The foot of a floor-mounted robot arm, 300 a year. Millimetres from the first axis at floor level; x points rearward.
- Four M16 anchors at ±165; 10 mm dowels at (±165, ±140), (±140, ±165); M10 jacks at (−133, ±133).
- Reducer: 130 mm output disc at height 163; six M12 from below, 80 mm circle, pairs ±20° about 90°, 210°, 330°. Old grease drains toward +y.
- Turret: underside at 245, groove radii 158–168, 4 deep; 6 mm pin at x −172.
- Cable box: gasket plane x 180, 186 wide; M5 at x 160, heights 44, 122, 200, both sides; earth M5 at (180, −70, 160).
- Crash stop: plane x 175, resting at 221; M10 at y ±34, height 232; 15 kN sideways.
- Looms coil at radii 111 and 142; clip screws M5 (radius 91, −30°), M6 (118.5, 30°).
- 1.1 kN m tilting; floor washing.

The base stands still, so its weight costs nothing in motion. Cast iron is cheap, and sand casting suits 300 a year. The looms need a ring of free space round the reducer, so I make a drum with a pedestal in its middle and a cable trough between them. Cores form the trough, its window to the cable box and the hollow under the deck.

The tilting moment pulls on two anchors with 1.1 kN m / 0.33 m = 3.3 kN, which a 20 mm foot plate takes to the floor. The pedestal's top is 22 mm thick under the M12 screws and has a 4 mm deep pilot for the output disc.

A lip of 166 mm outer radius stands 3 mm high and reaches 2 mm into the turret's groove, with 2 mm of room above and outside. Water that still gets in leaves through three 10 mm holes in the deck and gutters under the foot. The crash stop sits on a milled ledge cut 5 mm into a rear lug.

The model, in build123d:

```python
"""Base."""

import math
from functools import cache
from build123d import *

STOCK = 2  # left on castings for machining
DRAFT = 1
LEAD = 0.5  # lead-in chamfer
THREAD_PITCH = {3: 0.5, 4: 0.7, 5: 0.8, 6: 1, 8: 1.25, 10: 1.5, 12: 1.75}
TAP_DRILL = {3: 2.5, 4: 3.3, 5: 4.2, 6: 5, 8: 6.8, 10: 8.5, 12: 10.2}
CLEAR = {3: 3.4, 4: 4.5, 5: 5.5, 6: 6.6, 8: 9, 10: 11, 12: 13.5}
PLUG_M = 10
PLUG_PITCH = 1
ZERO_PIN = 6
ARM_CLIP = dict(bore=30, width=15, strap=0.8, liner=1.8, screw=6, reach=23.5, run=10.5, arc=305)
TURRET_CLIP = dict(bore=25, width=12, strap=0.8, liner=1.5, screw=5, reach=20, run=9, arc=303)
RV40 = dict(spigot=150, seat=14, flange=190, flange_t=24, pcd=175, screw=8, body=160, body_end=68, carrier=130, length=76, out_pcd=80, out_screw=12, bore=132, crank=30, gap=36)
PAIR_ANGLE = 20
PILOT_DEPTH = 4
PLATE, PLATE_T, PLATE_CORNER = 380, 20, 14
ANCHOR, ANCHOR_D, DOWEL_AT, DOWEL_D = 165, 18, 140, 10
JACKS = [(-133, side * 133) for side in (-1, 1)]
JACK_SEAT = 24
DRUM_FOOT_R, DRUM_TOP_R, DRUM_H, DRUM_BLEND = 174, 170, 244, 10
DRUM_WALL, DECK_Z, DECK_T, PEDESTAL_R, PEDESTAL_IN_R, PEDESTAL_T = 8, 10, 12, 73, 56, 22
RIB_X, RIB_W, J1_ZERO = -184, 30, (-172, 0)  # rib on the drum's front; a pin through the turret's disc and into it sets the zero of J1
LUG_W, STOP_SEAT_Z, STOP_LEDGE = 94, 221, 5
BOSS_X, BOSS_FACE_X, BOSS_W, BOSS_TOP, BOSS_SEAT_X, BOSS_SEAT_Z = 186, 180, 186, 218, 150, 34
ARM_LANE = 142
TURRET_LANE = 111
FLOOR_CLIPS = ((ARM_CLIP, ARM_LANE, 30, -1), (TURRET_CLIP, TURRET_LANE, -30, -1))  # clip, radius, angle, side of its screw
SUMP_D, SUMP_DEPTH, SUMP_WAY_DEPTH = 25, 14, 9.5
DRAIN_L = 110
DRAIN_THREAD_L = 12
DRAIN_HOLE = 16
DECK_DRAINS, WEEP_D, GUTTER, GUTTER_ANGLES = (178, 3, 50), 10, (16, 4), (0, 90)  # the trough drains through its floor, and out by gutters under the foot
RIM_LIP_R = 166
RIM_LIP_H = 3
EARTH_Y = -70
EARTH_Z = (190, 160)
WINDOW_SIZE, WINDOW_Z = (110, 150), 120  # from the box into the trough
BOX_BOTTOM = 22
BOX_SCREW_X, BOX_SCREW_Z = 160, (44, 122, 200)
J1_STOP_H = 41
J1_FINGER_L = 19
J1_STOP_SCREW_Y = 34
DISC_Z = 245
LIP_T = 26
MOTOR_CLEAR = 4  # between the flanges of the J1 and J2 motors and the cast floors under them
ADAPTER_BOSS = LIP_T + MOTOR_CLEAR
J1_MOTOR_Z = DISC_Z + ADAPTER_BOSS
UP = (Align.CENTER, Align.CENTER, Align.MIN)
DOWN = (Align.CENTER, Align.CENTER, Align.MAX)
FAR_AWAY = 2000


def near(x=0, y=0, z=0):
    """A plane that looks toward -y; its own x and y are x and z."""
    return Plane((x, y, z), x_dir=(1, 0, 0), z_dir=(0, -1, 0))


def far(x=0, y=0, z=0):
    """A plane that looks toward +y; its own x and y are x and -z."""
    return Plane((x, y, z), x_dir=(1, 0, 0), z_dir=(0, 1, 0))


def rear(x=0, y=0, z=0):
    """A plane that looks toward +x; its own x and y are y and z."""
    return Plane((x, y, z), x_dir=(0, 1, 0), z_dir=(1, 0, 0))


def top(x=0, y=0, z=0):
    return Plane((x, y, z), x_dir=(1, 0, 0), z_dir=(0, 0, 1))


def under(x=0, y=0, z=0):
    """A plane that looks down; its own x and y are x and -y."""
    return Plane((x, y, z), x_dir=(1, 0, 0), z_dir=(0, 0, -1))


def polar(radius, angle):
    return radius * math.cos(math.radians(angle)), radius * math.sin(math.radians(angle))


def ring(pcd, count, start=0):
    return [polar(pcd / 2, start + 360 * k / count) for k in range(count)]


def corners(width, height, x=0, y=0):
    return [(x + i * width / 2, y + j * height / 2) for i, j in ((-1, -1), (1, -1), (1, 1), (-1, 1))]


def rise(run, angle=DRAFT):
    return run * math.tan(math.radians(angle))


def carrier_holes(rv):
    """Three pairs of screws, one pair in each post of the carrier."""
    return [polar(rv["out_pcd"] / 2, post + side * PAIR_ANGLE) for post in (90, 210, 330) for side in (-1, 1)]


def pair(x, y):
    return [(-x, y), (x, y)]


def clip_holes(clips):
    return [polar(radius + side * clip["reach"], angle) for clip, radius, angle, side in clips]


def spots(plane, points):
    return Locations(*[plane.location * Pos(*point) for point in points])


def revolved(profile, plane=Plane.XY, mode=Mode.ADD, rounds=()):
    """Revolves (radius, height) corners about the plane's normal; rounds are (corner, radius)."""
    with BuildSketch(mode=Mode.PRIVATE) as section:
        with BuildLine():
            Polyline(*profile, close=True)
        make_face()
        for corner, radius in rounds:
            fillet(section.vertices().sort_by_distance((*profile[corner], 0))[0], radius)
    revolve(plane.location * Plane.XZ.location * section.sketch, Axis(plane.origin, plane.z_dir), mode=mode)


def drilled(plane, points, diameter, depth):
    with spots(plane, points):
        Cylinder(diameter / 2, depth, align=DOWN, mode=Mode.SUBTRACT)


def drill_depth(size, depth):
    return depth + 3 * THREAD_PITCH[size]


def tapped(plane, points, size, depth):
    """Blind threads, drilled three pitches deeper."""
    drilled(plane, points, size, depth)
    drilled(plane, points, TAP_DRILL[size], drill_depth(size, depth))


def seat(plane, diameter, depth, lead=LEAD):
    """A bore with a lead-in chamfer."""
    r = diameter / 2
    revolved([(0, 0), (r + lead, 0), (r, -lead), (r, -depth), (0, -depth)], plane, Mode.SUBTRACT)


def faced(plane, diameter=FAR_AWAY, height=FAR_AWAY):
    """Takes off the stock that stands above the plane."""
    with Locations(plane):
        Cylinder(diameter / 2, height, align=UP, mode=Mode.SUBTRACT)


CARRIER_Z = J1_MOTOR_Z - RV40["gap"] - RV40["length"]
BASE_DOWELS = [p for x, y in corners(2, 2) for p in ((x * ANCHOR, y * DOWEL_AT), (x * DOWEL_AT, y * ANCHOR))]
J1_FOOT_H = J1_STOP_H - J1_FINGER_L
J1_STOP_HOLES = pair(J1_STOP_SCREW_Y, J1_FOOT_H / 2)
STOP_SEAT, STOP_THREAD_L = rear(BOSS_FACE_X - STOP_LEDGE, 0, STOP_SEAT_Z), 20
BASE_SPOT_D, J1_ZERO_DEPTH = 20, 12
SUMP_WAY = far(0, PEDESTAL_R + 3, CARRIER_Z - SUMP_WAY_DEPTH)
BASE_EARTH = rear(BOSS_FACE_X, EARTH_Y, EARTH_Z[1])


@cache
def base_outside():
    height = DRUM_H + RIM_LIP_H + STOCK
    with BuildPart() as part:
        with BuildSketch(top(z=-STOCK)):
            RectangleRounded(PLATE, PLATE, PLATE_CORNER)
        extrude(amount=PLATE_T + STOCK, taper=DRAFT)
        fillet(part.edges().group_by(Axis.Z)[-1], 2)
        toe = DRUM_FOOT_R + DRUM_BLEND
        revolved([(0, PLATE_T - 1), (toe, PLATE_T - 1), (toe, PLATE_T), (DRUM_FOOT_R, PLATE_T), (DRUM_TOP_R, height), (0, height)], rounds=[(3, DRUM_BLEND)])
        with spots(top(z=PLATE_T), JACKS):  # room for the jacking screws
            Cone(JACK_SEAT / 2, JACK_SEAT / 2 + 1, DRUM_BLEND, align=UP, mode=Mode.SUBTRACT)
        with BuildSketch(top(BOSS_X - 33, 0, PLATE_T)):  # rear boss, for the connector box
            RectangleRounded(66, BOSS_W + 6 * STOCK, 6)
        extrude(amount=BOSS_TOP - PLATE_T, taper=DRAFT)
        with BuildSketch(top(BOSS_FACE_X + STOCK - 12, 0, BOSS_TOP)):  # lug for the J1 stop
            RectangleRounded(24, LUG_W, 2)
        extrude(amount=height - BOSS_TOP, taper=DRAFT)
        with BuildSketch(top(RIB_X + 15, 0, PLATE_T)):
            RectangleRounded(30, RIB_W + 2 * rise(height - PLATE_T), 7)
        extrude(amount=height - PLATE_T, taper=DRAFT)
    return part.part


@cache
def base_cores(prints=30):
    """The cable trough with its window to the rear box, the hollow under the deck, and the two cheeks of the boss."""
    floor, ceiling = DECK_Z + DECK_T, CARRIER_Z - PEDESTAL_T - STOCK
    crown = CARRIER_Z + PILOT_DEPTH + STOCK
    with BuildPart() as trough:
        rim = DRUM_TOP_R - DRUM_WALL
        revolved([(0, crown), (PEDESTAL_R, crown), (PEDESTAL_R + 2, floor), (rim, floor), (rim, DRUM_H + prints), (0, DRUM_H + prints)], rounds=[(2, 8), (3, 8)])
        with BuildSketch(rear(rim - 20, 0, WINDOW_Z)):
            RectangleRounded(*WINDOW_SIZE, 15)
        extrude(amount=BOSS_X - rim + 20)
    with BuildPart() as hollow:
        rim = DRUM_FOOT_R - DRUM_WALL - 4
        revolved([(0, -prints), (rim, -prints), (rim - 2, DECK_Z), (PEDESTAL_IN_R + 6, DECK_Z), (PEDESTAL_IN_R + 4, ceiling), (0, ceiling)], rounds=[(2, 8), (3, 8), (4, 5)])
    with BuildPart() as cheek:
        for y, z in ((BOSS_W / 2 - 1, BOSS_SEAT_Z), (BOSS_W / 2 + STOCK, BOSS_TOP + prints)):  # the cutter runs out below the flat
            with Locations((BOSS_SEAT_X, y, PLATE_T)):
                Box(BOSS_X + 1 - BOSS_SEAT_X, BOSS_W / 2 + 22 - y, z - PLATE_T, align=Align.MIN)
    return trough.part, hollow.part, cheek.part, cheek.part.mirror(Plane.XZ)


with BuildPart() as part:
    add(base_outside())
    add(base_cores(), mode=Mode.SUBTRACT)
    faced(under())
    faced(top(z=DRUM_H + RIM_LIP_H))
    revolved([(RIM_LIP_R, 0), (PLATE, 0), (PLATE, RIM_LIP_H), (RIM_LIP_R, RIM_LIP_H)], top(z=DRUM_H), Mode.SUBTRACT)
    drilled(top(z=DECK_Z + DECK_T), ring(*DECK_DRAINS), WEEP_D, DECK_T)
    with Locations(*[Rot(0, 0, angle) for angle in GUTTER_ANGLES]):
        Box(PLATE, *GUTTER, align=(Align.MIN, Align.CENTER, Align.MIN), mode=Mode.SUBTRACT)
    faced(top(z=CARRIER_Z + PILOT_DEPTH), 2 * PEDESTAL_R + 10, 10)
    seat(top(z=CARRIER_Z + PILOT_DEPTH), RV40["carrier"], PILOT_DEPTH)
    holes = carrier_holes(RV40)
    drilled(top(z=CARRIER_Z), holes, CLEAR[12], PEDESTAL_T + STOCK)
    drilled(top(z=CARRIER_Z - PEDESTAL_T), holes, BASE_SPOT_D, STOCK + 1)
    drilled(top(z=CARRIER_Z), [(0, 0)], PLUG_M, PEDESTAL_T + STOCK)
    drilled(top(z=CARRIER_Z), [(0, 0)], SUMP_D, SUMP_DEPTH)
    drilled(SUMP_WAY, [(0, 0)], PLUG_M - PLUG_PITCH, SUMP_WAY.origin.Y)
    drilled(SUMP_WAY, [(0, 0)], PLUG_M, DRAIN_THREAD_L + 2)
    drilled(SUMP_WAY.offset(DRAIN_L), [(0, 0)], DRAIN_HOLE, DRAIN_L / 2)
    drilled(top(z=DRUM_H), [J1_ZERO], ZERO_PIN, J1_ZERO_DEPTH)
    tapped(BASE_EARTH, [(0, 0)], 5, 10)
    drilled(top(z=PLATE_T), corners(2 * ANCHOR, 2 * ANCHOR), ANCHOR_D, PLATE_T)
    drilled(top(z=PLATE_T), BASE_DOWELS, DOWEL_D, PLATE_T)
    drilled(top(z=PLATE_T), JACKS, 10, PLATE_T)
    for (clip, *_), point in zip(FLOOR_CLIPS, clip_holes(FLOOR_CLIPS)):
        drilled(top(z=DECK_Z + DECK_T), [point], clip["screw"], DECK_T)
    with Locations((BOSS_FACE_X, 0, BOX_BOTTOM - 1)):  # seat of the box's gasket
        Box(20, 2 * BOSS_W, DRUM_H, align=(Align.MIN, Align.CENTER, Align.MIN), mode=Mode.SUBTRACT)
    with Locations(STOP_SEAT):  # the J1 stop slides on this ledge
        Box(BOSS_W, J1_STOP_H, STOP_LEDGE, align=(Align.CENTER, Align.MIN, Align.MIN), mode=Mode.SUBTRACT)
    drilled(STOP_SEAT, J1_STOP_HOLES, 10, STOP_THREAD_L)
    for side, plane in ((-1, near), (1, far)):  # flats and threads for the connector box
        with Locations((BOSS_SEAT_X + 1, side * (BOSS_W / 2 + STOCK), BOSS_SEAT_Z)):
            Box(BOSS_X - BOSS_SEAT_X, 2 * STOCK, BOSS_TOP - BOSS_SEAT_Z, align=(Align.MIN, Align.CENTER, Align.MIN), mode=Mode.SUBTRACT)
        tapped(plane(y=side * BOSS_W / 2), [(BOX_SCREW_X, -side * z) for z in BOX_SCREW_Z], 5, 10)

result = part.part
```
